Under a small classroom robot, a loose 11.5 mm steel ball rolls at either end, and a holder must keep it in against children's fingers while it turns freely, dry, among carpet fluff. Taking the flat underside of the robot's base as datum, the ball's centre is 6.95 mm below it and the floor 13.5 mm while the robot is level on its two wheels, though in use it tips on to one ball or the other; a seat in the base, tapering at 3° from 12.3 mm across to 12.1 mm at 2.5 mm down, takes the ball's upward load once the ball has risen 0.25 mm, and centres the holder, and two 2.9 mm screws with heads 5.5 mm across and 2.4 mm high stand 9 mm either side of the ball. The year's need is 40,000.

The holder carries no weight, only sideways rubbing and picking fingers. Acetal slides on steel without grease, and injection moulding suits the shape.

The ball drops in from above, before the cup is screwed on. Its socket is 11.8 mm, and closes to a mouth of 10.0 mm, so the lip catches the ball by about 0.75 mm all round. It can't be pulled out from below. The cup is 10.5 mm deep: the ball stands 2.2 mm out of it, and 3 mm stays free over the floor while the robot is level. At the end where it rests on the ball, the ball is up against its seat and stands out by only 1.95 mm, and since the robot tilts, about 1.8 mm stays free at the outer edge of the cup's underside. Above the ball's middle the bore opens at 3 degrees and fits the base's seat.

Two ears, 2 mm thick, take the screws, with scallops of 5.8 mm for their heads. So close to the ball, a scallop would leave about 0.15 mm of wall at the ball's middle and break through just under the ear, so a 2.4 mm slot removes that sliver. The edges beside it are still only about 0.3 mm at their thinnest, which is the cup's weak spot.

The part in build123d (millimetres):

```python
"""Caster cup. Hangs down from its flange; the ball goes in from above and the lip keeps it."""

import math
from build123d import *

RIB_DRAFT = 0.6
SHUT_OFF = 3  # the lean of faces along which a mould's halves close on each other
LEAD_IN = 0.4
BIG_CLEAR = 3.2
BASE_Z = 13.5
CASTER_SCREW_Y = 9
BALL_D = 11.5
BALL_LIFT = 0.8
BALL_Z = BALL_LIFT + BALL_D / 2
CUP_D, CUP_H, CUP_EDGE_R, CUP_EAR_T, CUP_EAR_D, CUP_SLOT, CUP_SCALLOP_D = 16, 10.5, 2.3, 2, 6, 2.4, 5.8
CUP_BORE = 11.8
SIDES = (1, -1)
MIDDLE = [(0, 0)]
CUT = Mode.SUBTRACT


def lean(height, draft=RIB_DRAFT):
    return abs(height) * math.tan(math.radians(draft))


def post(places, root, tip, d, mode=Mode.ADD, draft=RIB_DRAFT):
    """Drafted bosses or cored holes along Z, d across at their tip."""
    radii = (d / 2 + lean(tip - root, draft), d / 2)
    with Locations(*[(x, y, (root + tip) / 2) for x, y in places]):
        Cone(*(radii if tip > root else radii[::-1]), abs(tip - root), mode=mode)


def rib(xs, ys, root, tip, turns=(0,), mode=Mode.ADD, mirrored=False, draft=RIB_DRAFT):
    """Drafted ribs or slots along Z that span xs and ys at their tip, at each of the turns about Z; mirrored: at -ys too."""
    a, b, more = abs(xs[1] - xs[0]), abs(ys[1] - ys[0]), lean(tip - root, draft)
    with Locations(*[Rot(0, 0, turn) * Pos(sum(xs) / 2, s * sum(ys) / 2, (root + tip) / 2) for turn in turns for s in SIDES[: 1 + mirrored]]):
        Wedge(a + 2 * more, abs(tip - root), b + 2 * more, more, more, more + a, more + b, rotation=(90 if tip > root else -90, 0, 0), mode=mode)


def about(middle, size):
    return middle - size / 2, middle + size / 2


def cup_bore():
    centre, r = BALL_Z - BASE_Z, CUP_BORE / 2
    waist = (r * math.cos(math.radians(SHUT_OFF)), centre - r * math.sin(math.radians(SHUT_OFF)))  # the taper runs into the socket here
    mouth = waist[0] + lean(waist[1] + LEAD_IN, SHUT_OFF)
    lip = math.sqrt(r**2 - (CUP_H - LEAD_IN + centre) ** 2)
    with BuildPart() as bore:
        with BuildSketch(Plane.XZ):
            with BuildLine():
                Polyline((lip, LEAD_IN - CUP_H), (lip, -CUP_H), (0, -CUP_H), (0, 0), (mouth + LEAD_IN, 0), (mouth, -LEAD_IN), waist)
                RadiusArc(waist, (lip, LEAD_IN - CUP_H), r)
            make_face()
        revolve(axis=Axis.Z)
    return bore.part


holes = [(0, s * CASTER_SCREW_Y) for s in SIDES]
with BuildPart() as cup:
    post(MIDDLE, 0, -CUP_H, CUP_D - lean(CUP_H))
    fillet(cup.edges().sort_by(Axis.Z)[0], CUP_EDGE_R)
    post(holes, -CUP_H, -CUP_EAR_T, CUP_SCALLOP_D, CUT)
    rib(about(0, CUP_SLOT), about(0, 2 * CASTER_SCREW_Y), -CUP_H, -CUP_EAR_T, mode=CUT)
    with BuildSketch():
        SlotCenterToCenter(2 * CASTER_SCREW_Y, CUP_EAR_D, rotation=90)
    extrude(amount=-CUP_EAR_T)
    add(cup_bore(), mode=CUT)
    with Locations(*holes):
        Hole(BIG_CLEAR / 2, CUP_EAR_T)

result = cup.part
```
